Design the shaft of a 1.5 kW servo motor, turning at up to 3,000 rpm. Positions are in mm behind the mounting face; minus is in front.

- Customer's hub: 22 h6, out to -57; key 6 x 6 x 40, ending 3 short of the tip; M6 thread in the end, 20 deep.
- Lip seal for 25, from -4.5 to 0.5.
- Front bearing 25 x 15, from 2.5 to 17.5, held both ways, with a circlip in front. Its inner ring is 33.6 outside.
- Rotor core, bore 28, from 27.5 to 83.5, with a tab 3.9 wide standing 1.5 into the bore. A 4 mm ring of the same bore lies at each end. All go on from the rear, with bonding compound.
- Rear bearing 20 x 14, from 99.5.
- Encoder hub, bore 8, ending at 138; M3 centre screw.
- Loads: 21.5 N m peak, 490 N radial at -28.5, 98 N axial.

We need 20,000 a year.

A 31 mm collar between front bearing and core is the largest diameter, and every other step falls away from it. The front bearing and seal go on from the front, the core and rear bearing from the back. Both bearings and the core's first ring stop on shoulders.

The part is turned from C45 bar, its keyways are milled, and its fits are ground. Bearing seats are 0.01 mm over size for a press fit. The core seat is 27.95 mm, which leaves room for the compound.

The groove for the core's tab is 4 mm wide. It runs on through the 26 mm spacer behind the core, because the tab reaches in to radius 12.5 and couldn't pass otherwise. The output keyway is open at the shaft's end.

Peak torque gives 16 × 21,500 / (π × 22³) = 10 MPa in the 22 mm end. The radial load bends the circlip's groove, 23.9 mm across, with 32 × 490 × 31 / (π × 23.9³) = 11 MPa. Even three times these stresses is low for C45, so the interfaces set the diameters, not strength.

CAD program (FreeCAD, mm):

```python
"""Large shaft."""

from math import radians, tan
import FreeCAD as App
import Part
from FreeCAD import Vector

LEAD_IN = 0.5
GRIP = 0.02  # of a key in its P9 keyway
BOND_PLAY = 0.05  # for the retaining compound under the rotor's core and rings
PITCH = {2: 0.4, 2.5: 0.45, 3: 0.5, 4: 0.7, 5: 0.8, 6: 1.0}
SHEET = 0.5
TAIL_D, TAIL_LENGTH, TAIL_THREAD, TAIL_TAP = 8, 11, 3, 8
TETHER_ROOM = 1

# Mounting face of the 130 frame
pilot_h = 5
cover_back = 120
# Output shaft 22 h6 with a DIN 6885 key
shaft_d, shaft_out, shoulder = 22, 57, 7
key, key_back, keyway = (6, 6, 40), 3, 3.5
end_thread, end_tap = 6, 20
# Casing inside
spigot_h = 6
seal = (25, 40, 5)
front_bearing, rear_bearing = ("6205", 25, 52, 15, 33.6), ("6204", 20, 47, 14, 28.6)
shaft_clip = (23.9, 1.3, 1.2, 30)
wave, cover_floor = (40, 0.6, 2.5, 4.3), 4
# Stator
stack_z, stack = 28, 55
# Rotor
core_seat, collar_d, spacer_d = 28, 31, 26
tab, ring = (4, 1.5), (64, 4)

seal_z = -pilot_h + LEAD_IN
lip_z = seal_z + seal[2]
front_z = lip_z + 2
clip_z = front_z + front_bearing[3]
stack_end = stack_z + stack
core_z, core_end = stack_z - SHEET, stack_end + SHEET  # a spare sheet for each row of magnets
floor_z = cover_back - cover_floor
wave_z = floor_z - wave[2]
rear_z = wave_z - rear_bearing[3]
land_z = cover_back + spigot_h
tether_z = land_z + TETHER_ROOM
tail_end = tether_z + TAIL_LENGTH


def revolved(points):
    """An outline of (radius, z), revolved about z."""
    corners = [Vector(r, 0, z) for r, z in points]
    face = Part.Face(Part.makePolygon(corners + corners[:1]))
    return face.revolve(Vector(0, 0, 0), Vector(0, 0, 1), 360)


def band(r0, r1, z0, z1):
    return revolved([(r0, z0), (r1, z0), (r1, z1), (r0, z1)])


def slot(width, floor, start, end, height):
    """A round-ended slot along z, from its floor up along y."""
    r = width / 2
    a, b = Vector(-r, floor, start + r), Vector(r, floor, start + r)
    c, d = Vector(r, floor, end - r), Vector(-r, floor, end - r)
    wire = Part.Wire([
        Part.Arc(a, Vector(0, floor, start), b).toShape(),
        Part.LineSegment(b, c).toShape(),
        Part.Arc(c, Vector(0, floor, end), d).toShape(),
        Part.LineSegment(d, a).toShape(),
    ])
    return Part.Face(wire).extrude(Vector(0, height, 0))


def tapped_hole(d, depth):
    """A blind tapped hole that runs down from z = 0, drilled three pitches deeper."""
    core, floor = (d - PITCH[d]) / 2, depth + 3 * PITCH[d]
    return revolved([(0, 0), (d / 2, 0), (d / 2, -depth), (core, -depth), (core, -floor), (0, -floor - core * tan(radians(20)))])


def shaft_steps():
    """Diameter and rear end of each step, from the output end."""
    return [(shaft_d, -shoulder), (front_bearing[1] + 0.01, clip_z), (collar_d, core_z - ring[1]),
            (core_seat - BOND_PLAY, core_end + ring[1] + 1), (spacer_d, rear_z),
            (rear_bearing[1] + 0.01, wave_z + 1), (TAIL_D - 0.02, tail_end)]


def shaft_contour():
    """Each step has a lead-in at the end from which its parts go on."""
    points, start = [], -shaft_out
    for k, (d, end) in enumerate(shaft_steps()):
        r, edge = d / 2, 0.25 if k == 1 else LEAD_IN
        points += [(r - edge, start), (r, start + edge)] if k <= 2 else [(r, start)]
        points += [(r, end - edge), (r - edge, end)] if k >= 2 else [(r, end)]
        start = end
    return points


def keyway_end():
    return -shaft_out + key_back + key[2]


def tab_way():
    """Width, floor and front end of the groove in which the rotor laminations' tabs run."""
    return tab[0], core_seat / 2 - tab[1] - 0.2, core_z - 0.5


width, floor, start = tab_way()
groove_d, groove_w = shaft_clip[:2]

part = revolved([(0, -shaft_out), *shaft_contour(), (0, tail_end)])
part = part.cut(band(groove_d / 2, collar_d / 2, front_z - groove_w, front_z))  # DIN 471
part = part.cut(slot(key[0] - GRIP, shaft_d / 2 - keyway, keyway_end() - 2 * key[2], keyway_end(), key[1]))
part = part.cut(slot(width, floor, start - width / 2, rear_z + width, tab[1] + 1))

end_hole = tapped_hole(end_thread, end_tap)
end_hole.Placement = App.Placement(Vector(0, 0, -shaft_out), App.Rotation(Vector(1, 0, 0), 180))
part = part.cut(end_hole)
part = part.cut(Part.makeCone(end_thread / 2 + 0.5, end_thread / 2 - 0.5, 1, Vector(0, 0, -shaft_out)))

tail_hole = tapped_hole(TAIL_THREAD, TAIL_TAP)
tail_hole.translate(Vector(0, 0, tail_end))
part = part.cut(tail_hole)

result = part.removeSplitter()
Part.show(result)
```
